The hollow shaft of a robot's forceps links a holder at the arm to the forceps' fork, 202 mm further on. Stations count from the holder's shoulder. The holder's spigot is Ø27.16 and 20 mm long, with M2.5 threads at stations 5 and 15. The fork's spigot is Ø27.16 and 10 mm long, with M2.5 threads at station 198. All threads lie at 180° and 240° round the axis. Six wire sheaths in a Ø5.2 sleeve come from an anchor that fills the bore from station 190 on, and must leave sideways at -48°, as near to the fork as they can. The instrument works through an opening, so the shaft should stay near 30 mm in diameter. The forceps and their load bend it with 1.7 N m at the holder. Twenty a year, for use in a dry laboratory.

Drawn 6061-T6 tube of 30 × 1.5 mm already has the right form, so the shaft is sawn from it and anodised. It weighs about 72 g. Its section modulus is 912 mm³, so 1.7 N m gives under 2 MPa, and the port removes only a tenth of the ring.

A drawn bore is not a fit. Both ends are therefore bored from 27 to 27.2 mm, 20.5 and 10.5 mm deep, which gives each spigot 0.04 mm of play. The six screw holes lie 60° apart on one side, so the screws draw each spigot against that side and take up the play.

The port is a slot 18 mm long and 9 mm wide, centred on station 174. It ends 7 mm before the anchor, so the sheaths have some length in which to turn outward. Everything beyond its edge can enter the opening. The sleeve bears on the port's edges and moves on them with the arm, and sharp edges would chafe it. They are therefore rounded to 0.5 mm, inside and out, before the shaft is anodised.

The part in CadQuery (millimetres):

```python
"""Shaft."""

import cadquery as cq

CLEARANCE = {2: 2.3, 2.5: 2.8, 3: 3.4, 5: 5.5, 6: 6.6}
LEAD = 0.3  # lead-in chamfer
ADAPTER_H = 14
SENSOR_H = 9
HOLDER_H = 15
SHAFT_D = 30
SHAFT_WALL, SHAFT_BORE, SHAFT_SPIGOT, SHAFT_SCREWS = 1.5, 27.2, 20, (180, 240)  # both ends are bored for a spigot, and screwed to it at the back
SHAFT_FROM = ADAPTER_H + SENSOR_H + HOLDER_H
PORT_AT, PORT, PORT_ANGLE = 212, (18, 9), -48
PORT_EDGE = 0.5  # rounding, on which the sleeve of sheaths doesn't chafe
SEAM_AT = 240
CLEVIS_SPIGOT = 10
CLEVIS_SCREW_AT = SEAM_AT - 4


def row(count, pitch, middle=0):
    return [middle + pitch * (k - (count - 1) / 2) for k in range(count)]


def holder_stations(start):
    return row(2, SHAFT_SPIGOT / 2, start + SHAFT_SPIGOT / 2)


def shaft_section():
    """z = 0 is the end on the holder's shoulder; sizes that end in _AT count from SHAFT_FROM (38 mm) before it."""
    length, seat_r, inside = SEAM_AT - SHAFT_FROM, SHAFT_BORE / 2, SHAFT_D / 2 - SHAFT_WALL
    near, far = SHAFT_SPIGOT + 0.5, length - CLEVIS_SPIGOT - 0.5
    return [(seat_r, length), (SHAFT_D / 2, length), (SHAFT_D / 2, 0), (seat_r, 0), (seat_r, near), (inside, near + 0.5), (inside, far - 0.5), (seat_r, far)]


shaft = (
    cq.Workplane("XZ")
    .polyline(shaft_section())
    .close()
    .revolve(360, (0, 0, 0), (0, 1, 0))
    .faces("<Z or >Z")
    .edges()
    .chamfer(LEAD)
)

# the sheaths leave here
port = (
    cq.Workplane("YZ")
    .center(0, PORT_AT - SHAFT_FROM)
    .slot2D(*PORT, angle=90)
    .extrude(SHAFT_D)
    .rotate((0, 0, 0), (0, 0, 1), PORT_ANGLE)
)
shaft = shaft.cut(port)

# the port's edges, inside and out
port_edges = [e for f in shaft.faces("%CYLINDER").vals() for w in f.innerWires() for e in w.Edges()]
shaft = shaft.newObject(port_edges).fillet(PORT_EDGE)

# The screws at the back of the shaft.
stations = [*holder_stations(0), CLEVIS_SCREW_AT - SHAFT_FROM]
screws = (
    cq.Workplane("YZ")
    .workplane(offset=SHAFT_D / 2)
    .pushPoints([(0, z) for z in stations])
    .circle(CLEARANCE[2.5] / 2)
    .extrude(-4)
)
for angle in SHAFT_SCREWS:
    shaft = shaft.cut(screws.rotate((0, 0, 0), (0, 0, 1), angle))

result = shaft
```
